- Job: carries the mains inlet, alarm terminal, gas inlet and an earth stud in a recess low in the side of a laboratory cabinet, and screens the user from the wiring behind.
- Datum: the middle of the panel's length, on the floor of the cabinet's base. All units sit 38.5 mm above that floor.
- Along the length, plus towards the cabinet's back: inlet at +70 (cut-out 27.5 x 31.5), alarm terminal at +10 (19.2 x 12.9), gas fitting at -80 (hole 8.5), clinched earth stud at +125 (hole 4).
- The snap-in units grip 1 mm sheet.
- The recess opens towards the base's side wall, where the hand reaches in through a window 250 mm long and 50 mm high, centred on the panel's length and on the units' height. In use a screwed cover hides the window. Plugs need at least 95 mm between the units' face and that wall.
- Cord and hose leave through a floor slot 200 mm long, 11.5 to 57.5 mm from the wall.
- A lip of the base hangs 76 mm above the floor.
- Plugs are pushed and pulled by hand. Indoors, dry.
- 2,000 a year.

The units want a flat face, and the recess wants closed ends, so I fold both from one sheet: a 280 mm web with a 107 mm wing at each end. The wings reach to 0.5 mm from the side wall, so the panel, set down clear of the base's lip, slides under it without forcing. That leaves 104.5 mm in front of the snap-in units for plugs and a turning cord.

A 24 mm flange along the bottom lies on the base floor and is spot welded there. It stops well short of the cord slot. The panel stands 75 mm high, 1 mm under the base's lip.

I use 1 mm galvanised steel because the snap-in units grip that thickness and nobody sees the part, so it needs no paint. Bare zinc also gives the earth stud good contact. The outline and cut-outs are laser cut in one go, then three bends finish it. The corners stay open, since nothing there has to seal.

The part in OpenSCAD (millimetres):

```openscad
// Connection panel.
// The origin is on the web's back, at the middle of its length and 38.5 mm above the base's floor.
// X runs towards the cabinet's back, Y up, and Z towards the side wall.

$fn = 96;

T = 1;
T_FRAME = 1.5;
WIDTH = 620;
SKIRT = 30;
SIDE = WIDTH / 2;
// the panel's place in the cabinet, and its length
PANEL_X = 200;
PANEL_L = 280;
PANEL_Z = 70;

// places along the panel
STUD_AT = 125;
INLET_AT = 70;
ALARM_AT = 10;
BARB_AT = -80;

high = 2 * (PANEL_Z - SKIRT - T_FRAME);
deep = SIDE - T - T_FRAME - PANEL_X - 0.5;
bottom = 24;
relief = 2 * T;  // the flanges stop short of each other's bends
eps = 0.01;

function arc(c, r, from, to, steps = 24) =
    [for (i = [0 : steps]) let (a = from + (to - from) * i / steps) c + r * [cos(a), sin(a)]];

// Section of a sheet of length l with a flange of height h at x = 0; the inside radius is t.
module folded(l, h, t) {
    c = [2 * t, 2 * t];
    polygon(concat(
        [[0, h]],
        arc(c, 2 * t, 180, 270),
        [[l, 0], [l, t]],
        arc(c, t, 270, 180),
        [[t, h]]
    ));
}

module tray() {
    // left and right flanges
    rotate([90, 0, 0])
        linear_extrude(high - 2 * relief, center = true)
            for (side = [0, 1])
                mirror([side, 0])
                    translate([-PANEL_L / 2, 0])
                        folded(PANEL_L / 2 + eps, deep, T);

    // bottom flange
    translate([0, -high / 2, 0])
        rotate([90, 0, 90])
            linear_extrude(PANEL_L - 2 * relief, center = true)
                folded(high - relief, bottom, T);
}

module hole(x, d, reach = 6) {
    translate([x, 0, T])
        cylinder(d = d, h = 2 * reach, center = true);
}

module window(x, w, h, reach = 6) {
    translate([x, 0, T])
        cube([w, h, 2 * reach], center = true);
}

difference() {
    tray();
    window(INLET_AT, 27.5, 31.5);  // IEC C14 inlet with fuse drawer
    window(ALARM_AT, 19.2, 12.9);
    hole(BARB_AT, 8.5);
    hole(STUD_AT, 4);
}
```
